Please design the shaft of a 1 kW servo motor. Stations are in mm behind the mounting face; negative is in front.

| Neighbour | Bore | Station |
|---|---|---|
| Pulley, 6 x 6 x 40 key, M6 end thread | 22 (shaft h6) | tip at −55; must clear a pilot ending at −5 |
| Lip seal | 28 | 0.5 to 7.5 |
| Front bearing, fixed both ways | 30 | 13 to 29 |
| Rotor core, 6 x 6 x 40 key, a 3 mm plate at each end | 36 | 48 to 98 |
| Brake hub, 8 x 7 x 18 key | 25 | 117 to 137 |
| Rear bearing | 20 | 143 to 155 |
| Encoder hub, 6 deep, clocked to the rotor | 8 | from 169 |

The belt pulls with 980 N at −30 and pushes 392 N rearward. Torque peaks at 14.3 N m and speed at 3,000 rpm. The rotor core and both bearings must sit tight. Volume: 12,000 a year.

Each neighbour has to slide on from one end, so the diameters fall both ways from a 39 mm collar between front bearing and rotor. The collar is the stop for both. A circlip groove ahead of the front bearing fixes it the other way, and a second groove holds the brake hub.

Strength is easy. At the 22 mm shoulder the belt bends the shaft with 980 x 23 = 22,500 N mm, or 22 MPa. C45 turned from bar is enough, and it can be induction hardened where the seal runs. The seats are ground between centres. No wheel can grind a sharp inner corner, so each shoulder has a radius of 0.2 mm there, which may reach 0.3 mm as the wheel wears. The bearings clear that, as their own corners are rounded by at least 0.6 mm; the pulley, the rotor's front plate and both hubs need a 0.3 mm chamfer in the bore. At the 22 mm shoulder such a corner raises the stress less than fourfold, to under 88 MPa, and C45 bears some 250 MPa in rotating bending.

That shoulder stands at −7, so a pulley pushed home clears the pilot by 2 mm. Bearing seats are 0.01 mm over size. The rotor seat is 36.06 mm, for a core that is shrunk on hot.

All three keyways lie on one side, and so does a 0.5 mm flat on the 8 mm stub, which clocks the encoder hub. The stub's shoulder at 169 sets the hub's depth.

The part in CadQuery (millimetres):

```python
"""Shaft."""

import math
import cadquery as cq

FLANGE_T = 12
PILOT_H = 5
TAP_DRILL = {3: 2.5, 4: 3.3, 6: 5}
PITCH = {3: 0.5, 4: 0.7, 6: 1}
HOUSING_L = 144
REAR_AT = FLANGE_T + HOUSING_L
SPIGOT_L = 6
SEAL_D = 28
SEAL_W = 7
SEAL_AT = 0.5
FRONT_BEARING, FRONT_BEARING_AT = (30, 62, 16), 13  # 6206
REAR_BEARING, REAR_BEARING_AT = (20, 42, 12), 143  # 6004, small enough for the brake to pass over it
KEEPER_AT = FRONT_BEARING_AT + FRONT_BEARING[2]
FRONT_CLIP = dict(shaft=30, t=1.5, groove=28.6, slot=1.6, lug=5, back=3.5)  # DIN 471
HUB_CLIP = dict(shaft=25, t=1.2, groove=23.9, slot=1.3, lug=4.4, back=3)  # DIN 471
SHEET, SHEETS = 0.5, 100
STACK_AT, STACK_L = 48, SHEET * SHEETS
STACK_END = STACK_AT + STACK_L
ROTOR_BORE = 36
ROTOR_FIT = 0.06
PLATE_T = 3
SHAFT_D, SHAFT_OUT = 22, 55  # 22 h6
SHOULDER_OUT = PILOT_H + 2  # a pulley that is pushed home stays clear of the pilot
END_THREAD, END_THREAD_L = 6, 20  # DIN 332 D
KEY, KEY_SEAT, KEY_FROM_TIP = (6, 6, 40), 3.5, 5  # DIN 6885 A
HUB_KEY, HUB_KEY_SEAT = (8, 7, 18), 4  # DIN 6885 A
COLLAR_D, SPACER_D, NECK_D, STUB_D = 39, 30, 14, 8
STUB_FLAT = 0.5  # in line with the keys: it clocks the encoder's hub to a pole
SEAT_FIT, KEY_FIT = 0.01, 0.02  # k5 and P9
CORNER_R = 0.2  # in the inner corner of every shoulder, for the grinding wheel; 0.3 at most
BRAKE_L = 33
BRAKE_AT = REAR_AT - SPIGOT_L - BRAKE_L
BRAKE_HUB_L, BRAKE_HUB_AT = 20, BRAKE_AT  # it ends a puller's claw short of the rear bearing
REAR_T = 7
COVER_AT = REAR_AT + REAR_T
COVER_SEAT_L = 7
ENCODER_SUNK = 2
ENCODER_AT = COVER_AT + COVER_SEAT_L - ENCODER_SUNK
ENCODER_HUB_BORE_L = 6
ENCODER_HUB_AT = ENCODER_AT + 1
SHAFT_END = ENCODER_HUB_AT + ENCODER_HUB_BORE_L - 0.5  # the hub stops on the stub's shoulder, which sets the gap


def slope(angle, length):
    return length * math.tan(math.radians(angle))


def drill_depth(size, thread, run_out=3):
    return thread + run_out * PITCH[size]


def tapped(size, thread, run_out=3):
    """A blind tapped hole from z = 0 down, with the drill's point."""
    core, depth = TAP_DRILL[size] / 2, drill_depth(size, thread, run_out)
    return (
        cq.Workplane("XZ")
        .polyline([(0, 0), (size / 2, 0), (size / 2, -thread), (core, -thread), (core, -depth), (0, -depth - slope(31, core))])
        .close()
        .revolve(360, (0, 0, 0), (0, 1, 0))
    )


HUB_END = BRAKE_HUB_AT + BRAKE_HUB_L
SHAFT_STEPS = [  # diameter, from, to
    (SHAFT_D, -SHAFT_OUT, -SHOULDER_OUT),
    (SEAL_D, -SHOULDER_OUT, SEAL_AT + SEAL_W + 1),
    (FRONT_BEARING[0] + SEAT_FIT, SEAL_AT + SEAL_W + 1, KEEPER_AT),
    (COLLAR_D, KEEPER_AT, STACK_AT - PLATE_T),
    (ROTOR_BORE + ROTOR_FIT, STACK_AT - PLATE_T, STACK_END + PLATE_T + 2),
    (SPACER_D, STACK_END + PLATE_T + 2, BRAKE_HUB_AT),
    (HUB_CLIP["shaft"] - 0.02, BRAKE_HUB_AT, REAR_BEARING_AT),
    (REAR_BEARING[0] + SEAT_FIT, REAR_BEARING_AT, REAR_BEARING_AT + REAR_BEARING[2] + 0.5),
    (NECK_D, REAR_BEARING_AT + REAR_BEARING[2] + 0.5, ENCODER_HUB_AT),
    (STUB_D - 0.01, ENCODER_HUB_AT, SHAFT_END)]
SHAFT_CHAMFERS = [(1, 1), (0.7, 1.8), (0.4, 0.7), (0.3, 0.3), (0.3, 1.2), (0.3, 0.3), (0.3, 0.5), (0.3, 0.5), (0.3, 0.3), (0.4, 0.4)]  # across, along
COLLAR = 3  # the step from which the shaft falls both ways
CLIP_GROOVES = [(FRONT_CLIP, FRONT_BEARING_AT - FRONT_CLIP["slot"]), (HUB_CLIP, HUB_END)]
KEY_AT = KEY_FROM_TIP + KEY[2] / 2 - SHAFT_OUT
ROTOR_KEY_AT = STACK_AT + STACK_L / 2
HUB_KEY_AT = BRAKE_HUB_AT + BRAKE_HUB_L / 2
KEYWAYS = [(KEY[0] - KEY_FIT, KEY[2], KEY_AT, SHAFT_D / 2 - KEY_SEAT),  # width, length, middle, floor
           (KEY[0] - KEY_FIT, KEY[2], ROTOR_KEY_AT, ROTOR_BORE / 2 - KEY_SEAT),
           (HUB_KEY[0] - KEY_FIT, HUB_KEY[2], HUB_KEY_AT, HUB_CLIP["shaft"] / 2 - HUB_KEY_SEAT)]
FLAT_AT, FLAT_Y = ENCODER_HUB_AT + 1, STUB_D / 2 - STUB_FLAT
END_CENTRE_D, TAIL_CENTRE_D = 8.5, 3.5  # 60 degree centres


def shaft_profile():
    """The half section (radius, z) from tip to tail, with the centres."""
    profile = (
        cq.Workplane("XZ")
        .moveTo(0, END_CENTRE_D / 2 / slope(30, 1) - SHAFT_OUT)
        .lineTo(END_CENTRE_D / 2, -SHAFT_OUT)
    )
    for k, ((d, start, end), (across, along)) in enumerate(zip(SHAFT_STEPS, SHAFT_CHAMFERS)):
        r = d / 2
        if k <= COLLAR:
            profile = profile.lineTo(r - across, start).lineTo(r, start + along)
        else:
            profile = profile.lineTo(r + CORNER_R, start).tangentArcPoint((-CORNER_R, CORNER_R))
        if k >= COLLAR:
            profile = profile.lineTo(r, end - along).lineTo(r - across, end)
        else:
            profile = profile.lineTo(r, end - CORNER_R).tangentArcPoint((CORNER_R, CORNER_R))
    return (
        profile
        .lineTo(TAIL_CENTRE_D / 2, SHAFT_END)
        .lineTo(0, SHAFT_END - TAIL_CENTRE_D / 2 / slope(30, 1))
        .close()
    )


shaft = shaft_profile().revolve(360, (0, 0, 0), (0, 1, 0))

for clip, start in CLIP_GROOVES:
    groove = (
        cq.Workplane("XY", origin=(0, 0, start))
        .circle(COLLAR_D)
        .circle(clip["groove"] / 2)
        .extrude(clip["slot"])
    )
    shaft = shaft.cut(groove)

for width, length, middle, floor in KEYWAYS:
    keyway = cq.Workplane("ZX", origin=(0, floor, middle)).slot2D(length, width).extrude(width)
    shaft = shaft.cut(keyway)

flat = cq.Workplane("XY", origin=(0, FLAT_Y, FLAT_AT)).box(STUB_D, STUB_D, STUB_D, centered=(True, False, False))
shaft = shaft.cut(flat)

end_thread = tapped(END_THREAD, END_THREAD_L).rotate((0, 0, 0), (1, 0, 0), 180).translate((0, 0, -SHAFT_OUT))
shaft = shaft.cut(end_thread)

result = shaft
```
